On each wing of a delivery drone, a small open housing needs a roof that lets satellite signals through and sheds rain. The housing's rim is flat, 40 mm across the wing's edge and 74 mm along it, with 5 mm outside corners and a 1.6 mm wall. Taking the middle of the rim as datum, a receiver of 24 × 24 × 11 mm hangs under the roof with its antenna upward, centred 6 mm outboard, and its top must stand at least 6 mm above the rim. The wing rises outward by 3.5°. The roof has to come off for service without damage to the housing. It lives outdoors between -15 and 50 °C, and 300 are needed a year.

Metal would screen the antenna, so the lid is printed resin, painted, with a 1.6 mm wall to match the housing; the slopes are about 1.5 mm thick. Printing suits 300 a year of a shape with three slopes and inside lips, and needs no mould.

The top stands 8.5 mm above the rim, which puts the receiver's upper face just under 7 mm above it. The roof is flat over the receiver. Toward the wing it falls at 22°, starting just inboard of the receiver's edge, and toward both ends it falls at about 19°. The flat itself leans inward with the wing, so water runs off there too.

Two lips, 12 mm long and 1.6 mm thick, reach 2 mm below the rim. They stand 0.15 mm inside the end walls and place the lid along the wing's edge while silicone sets. Across the edge it is lined up by hand. The silicone peels, so the lid can be lifted off with its receiver.

The model, in build123d:

```python
"""Antenna lid. Slopes down toward the wing and to both ends; two short lips set it in the housing.
The middle of the housing's rim is at (328, 0, 21); x points outboard, y along the wing's edge and z up from the rim."""

from build123d import *

BOND = 0.15  # glue line
DOME_X, DOME_Y, DOME_W, DOME_WALL = (308, 348), 37, (-12, 21, 29.5), 1.6  # antenna housing: along the wing, half length, bottom, joint and top
LOW = (Align.CENTER, Align.CENTER, Align.MIN)
SIGNS = [(1, 1), (-1, 1), (-1, -1), (1, -1)]


def prism(face, z0=250, z1=500):
    return Solid.extrude(Pos(0, 0, z0) * face, (0, 0, z1 - z0))


def rounded(points, radius):
    face = Face(Wire.make_polygon(points))
    return face.fillet_2d(radius, face.vertices())


def dome_plan(inset):
    return Pos(sum(DOME_X) / 2, 0) * rounded([(sx * ((DOME_X[1] - DOME_X[0]) / 2 - inset), sy * (DOME_Y - inset)) for sx, sy in SIGNS], 5 - inset)


def roof(inset):
    with BuildPart() as shape:
        add(prism(dome_plan(inset), DOME_W[1] - inset, DOME_W[2] - inset))
        with BuildSketch(Plane.YZ):
            Polygon((-40, 0), (40, 0), (40, DOME_W[1] + 3.5 - inset), (0, DOME_W[1] + 17 - inset), (-40, DOME_W[1] + 3.5 - inset), align=None)
        extrude(amount=400, mode=Mode.INTERSECT)
        split(bisect_by=Plane((DOME_X[0], 0, DOME_W[1] + 3 - inset), z_dir=(-0.4, 0, 1)), keep=Keep.BOTTOM)
    return shape.part

outside, inside = roof(0), roof(DOME_WALL)
with BuildPart() as lid:
    add(outside)
    add(inside, mode=Mode.SUBTRACT)
    with Locations(*((DOME_X[1] - 12, sy * (DOME_Y - DOME_WALL - BOND - 0.8), DOME_W[1] - 2) for sy in (1, -1))):
        Box(12, 1.6, 6.6, align=LOW)

result = lid.part
```
